We solder a silicon chip, 0.3 mm thick, over a copper base that grows more than five times as much with heat. Something must stand between them so that the copper does not crack the chip.

Datum: the floor of a round pocket in the copper, 9.7 mm across and 0.3 mm deep. The chip's lower face is 9 mm across, on the same axis, and widens upward to 9.6 mm. Solder layers are 0.05 mm thick above and below the part, and are melted below 400 °C. The chip must stand clear above the pocket's edge, because silicone has to flow round its rim.

All the diode's heat and current pass through: 86 W and 133 A rms, with the junction between -65 and 180 °C. Make 200,000 a year.

Molybdenum grows by about 5 parts per million per kelvin, close to silicon's 3 and far from copper's 17, and it still conducts heat well. The disc moves most of the thermal slip to the solder below it, away from the chip.

At 9.5 mm across it supports the chip's whole lower face with 0.25 mm over all round, and the pocket centres it with 0.1 mm a side. It is 0.5 mm thick. On its solder it stands 0.25 mm above the pocket's edge, so the chip's rim is open to the silicone. The heat drop is small: 0.0005/(138 × 0.000071) = 0.05 K/W, or 4 K at 86 W.

It is a plain round, punched from sheet and ground flat to keep the solder layers even. Nickel plating lets the solder wet it.

CAD program (CadQuery, mm):

```python
"""Lower disc. z = 0 is its underside, which lies on the solder, 0.05 mm above the pocket's floor."""

import cadquery as cq

LOWER_DISC_D = 9.5
DISC_T = 0.5
diameter = LOWER_DISC_D
thickness = DISC_T

plate = cq.Workplane("XY").circle(diameter / 2).extrude(thickness)

result = plate
```
